In a hand-cranked rotary table, this wheel turns the table by 5° for each turn of a single-start, right-hand steel worm and carries 15 N·m from the cut. It fits the table's 34 mm journal under a shoulder 12 mm below the running face, where three M4 threads and, midway between two of them, a 4 mm pin hole lie 22 mm from the axis; the oily gear room has its floor at 25 mm and is 63 mm wide there. The worm lies 18 mm below the running face and 34.4 mm from the table's axis, has 0.8 mm normal module, 11 mm pitch diameter, 4.2° lead angle and 14.5° flanks, and is drawn back for free turning; 1,000 wheels are needed a year.

Five degrees a turn from a single-start worm means 72 teeth, and their pitch diameter is 57.8 mm. The teeth are hobbed straight across and slanted 4.2° to match the worm. A throat would spread the load but needs a hob matched to this worm.

The price is point contact. The teeth carry 15,000 / 28.9 = 520 N, at an estimated 1,600 MPa, still to be tested. That would dent bronze, so the wheel is 42CrMo4, nitrided, with its bore ground afterwards. The teeth are 0.03 mm thinner than half the pitch, which costs 0.06° of lost motion.

The wheel is 12 mm wide and clears the floor by 1 mm. Screw heads would hit it, so 4 mm heads sink into seats 6 mm deep. These are 7.5 mm wide and leave 2.1 mm to the tooth roots. The pin takes the torque, 15,000 / 22 = 680 N, so the screws need not.

CAD program (build123d, mm):

```python
"""Worm wheel. Involute teeth, slanted by the worm's lead angle.

The origin is on the axis at mid-width, level with the worm and 18 mm below the table's running face; z points up.
"""

from math import acos, asin, cos, degrees, pi, radians, sin, tan
from build123d import *

CLEAR = {3: 3.4, 4: 4.5, 6: 6.6}
JOURNAL_D = 34
MODULE, TEETH, WORM_PD, FLANK, BACKLASH = 0.8, 72, 11, 14.5, 0.03  # the low flank angle keeps two or three teeth in mesh
HELIX = degrees(asin(MODULE / WORM_PD))
LEAD = pi * MODULE / cos(radians(HELIX))
WHEEL_PD = LEAD * TEETH / pi
WHEEL_W, WHEEL_SCREW_R, WHEEL_SEAT_D, WHEEL_SEAT_H = 12, 22, 7.5, 6
DOWEL_D = 4
DOWEL_ANGLE = 60
FLIP = Rot(180, 0, 0)


def polar(r, angle):
    return r * cos(radians(angle)), r * sin(radians(angle))


# The hob cuts no throat round the worm, so the wheel is of nitrided steel, which bears the point contact
r, flank = WHEEL_PD / 2, radians(FLANK)

def point(radius, side):
    roll = acos(min(1, r * cos(flank) / radius))
    return polar(radius, side * degrees((LEAD / 2 - BACKLASH) / WHEEL_PD + tan(flank) - flank - tan(roll) + roll))

with BuildPart() as wheel:
    radii = (r - 1.25 * MODULE, r, r + MODULE)
    with BuildSketch(mode=Mode.PRIVATE) as section:
        with BuildLine():
            for k in range(TEETH):
                rise, fall, following = [[Vector(point(q, side)).rotate(Axis.Z, 360 * n / TEETH) for q in radii] for side, n in ((-1, k), (1, k), (-1, k + 1))]
                ThreePointArc(*rise)
                Line(rise[2], fall[2])
                ThreePointArc(*fall)
                Line(fall[0], following[0])
        make_face()
    twist = degrees(WHEEL_W / 2 * tan(radians(HELIX)) / r)
    loft([Pos(0, 0, k * WHEEL_W / 2) * Rot(0, 0, k * twist) * section.sketch for k in (-1, 1)], ruled=True)
    Hole(JOURNAL_D / 2)
    with Locations(Pos(0, 0, -WHEEL_W / 2) * FLIP), PolarLocations(WHEEL_SCREW_R, 3):
        CounterBoreHole(CLEAR[4] / 2, WHEEL_SEAT_D / 2, WHEEL_SEAT_H)
    with Locations(polar(WHEEL_SCREW_R, DOWEL_ANGLE)):
        Hole(DOWEL_D / 2)

result = wheel.part
```
